- Holds one suction cup on a swinging stainless plate, and passes vacuum to it.
- The plate is 6.35 mm thick. Its hole can be cut to suit.
- From the front: the cup's G1/8 stud, 7.5 mm long. The cup seats on a hexagon 14 mm across flats, level with the plate's front face.
- From the back, on the same axis: a hose fitting with a G1/8 stud 5 mm long.
- The cup pulls with up to 42 N, its lip 36 mm in front of the plate, and swings through 90° with every case.
- Needed: 40 a year.

The two studs need 7.5 + 5 = 12.5 mm of thread, and the plate offers 6.35. So a boss has to add depth behind the plate while its front stays level.

I turn it from 304 bar so that it welds to the plate. It is 12.7 mm long with G1/8 tapped right through, and the studs end 0.2 mm apart. One through thread also serves as the vacuum passage.

The front half is 22 mm in diameter and fills the plate's hole. That leaves a rim of nearly 3 mm outside the corners of the cup's hexagon. The rear half is 25 mm in diameter, a collar that stops against the plate's back. It sets the depth for welding, and the cup's pull draws it against the plate.

The model, in build123d:

```python
"""Cup boss."""

from build123d import *

T6 = 6.35
T13 = 12.7
PORT_D = 9.73
Z = Vector(0, 0, 1)
STANDING = (Align.CENTER, Align.CENTER, Align.MIN)
CUP_BOSS = 22


def outline(points):
    return Face(Wire.make_polygon(points))


def stepped(start, outside, inside=(), edge=0.5):
    """Half section of a turned piece. Steps are (diameter, z at which it ends), from z = start; every outer corner has a lead-in chamfer."""
    def chain(steps):
        return [Vector(d / 2, z) for (d, end), begin in zip(steps, [start, *(z for _, z in steps)]) for z in (begin, end)]
    corners, points = chain(outside) + chain(inside or [(0, outside[-1][1])])[::-1], []
    for before, here, after in zip(corners[-1:] + corners, corners, corners[1:] + corners[:1]):
        size = min(edge, 0.4 * (here - before).length, 0.4 * (after - here).length)
        if here.X > 0 and size > 0.1 and (here - before).cross(after - here).Z > 0:
            points += [here + (before - here).normalized() * size, here + (after - here).normalized() * size]
        else:
            points.append(here)
    return Plane.XZ * outline(points)


def bosses(d, length, points, along=Z, mode=Mode.ADD):
    with Locations(*[Plane(point, z_dir=along) for point in points]):
        Cylinder(d / 2, length, align=STANDING, mode=mode)


def bores(d, depth, points, along=Z):
    bosses(d, depth, points, along, Mode.SUBTRACT)


with BuildPart() as boss:
    revolve(stepped(-T13, [(CUP_BOSS + 3, -T6), (CUP_BOSS, 0)]))
    bores(PORT_D, T13, [(0, 0, 0)], -Z)  # G1/8

result = boss.part
```
